- Closes the open end of a small polycarbonate air manifold, sewn under a glove's cuff, airtight and for good.
- The manifold's end is round, 10 mm across, with a 6.4 mm bore that narrows slightly inward.
- The nearest air outlet opens into that bore 4.0 mm from the end face, and must stay free.
- Air at 120 kPa pushes it out, and -60 kPa draws it in, some 263,000 times.
- Cloth and tubes lie against the outside, so nothing may catch.
- 20,000 a year.

The air pushes with only 32.2 mm² x 0.12 = 3.9 N, so a cemented plug is enough; a thread or snap would add a seal and cost more. Polycarbonate, like the manifold, lets one cement bond both sides.

The plug is 6.25 mm across, which leaves 0.15 mm on the diameter for cement at the mouth, or 0.075 mm all round. It is 2.5 mm long and so ends 1.5 mm short of the outlet. Its bonded face is about 43 mm², loaded with less than 0.1 MPa. A 0.3 mm chamfer guides it in.

A flange 10 mm across and 1.5 mm thick sets the depth and ends flush with the manifold's outside, so cloth has no step to catch on. Its outer rim is rounded to 0.5 mm, because cloth and tubes would rub and catch on a square corner there; the other 1 mm of its side stays straight, to meet the manifold flush.

The plug is hollow, with walls of about 1.3 mm. That keeps the section close to the flange's thickness, so it doesn't sink and spoil the fit. It is moulded with a plain parting under the flange.

The model, in build123d:

```python
"""Manifold cap. Cemented into the manifold's open end"""

import math
from build123d import *

UP = (Align.CENTER, Align.CENTER, Align.MIN)
DOWN = (Align.CENTER, Align.CENTER, Align.MAX)
DRAFT = 1
GLUE_GAP = 0.15  # play of glued round seats, on the diameter
MANIFOLD_D = 10
MANIFOLD_BORE = 6.4
CAP_FLANGE = 1.5
CAP_PLUG = 2.5


def tan(degrees):
    return math.tan(math.radians(degrees))


def turned(profile):
    """A round body about Z from its (radius, z) corners."""
    with BuildPart() as body:
        with BuildSketch(Plane.XZ):
            with BuildLine():
                Polyline(*profile, close=True)
            make_face()
        revolve(axis=Axis.Z)
    return body.part


def post(x, y, start, end, diameter, taper=DRAFT / 2):
    """A drafted upright boss or core pin: it has its diameter at start and widens toward end (narrows, with a negative taper)."""
    return Pos(x, y) * turned([(0, start), (diameter / 2, start), (diameter / 2 + abs(end - start) * tan(taper), end), (0, end)])


with BuildPart() as cap:
    Cylinder(MANIFOLD_D / 2, CAP_FLANGE, align=UP)
    Cylinder((MANIFOLD_BORE - GLUE_GAP) / 2, CAP_PLUG, align=DOWN)
    chamfer(cap.edges().sort_by(Axis.Z)[0], 0.3)
    fillet(cap.edges().sort_by(Axis.Z)[-1], 0.5)  # cloth and tubes lie against this rim
    add(post(0, 0, 0, -CAP_PLUG, MANIFOLD_BORE - 2.8, 2), mode=Mode.SUBTRACT)

result = cap.part
```
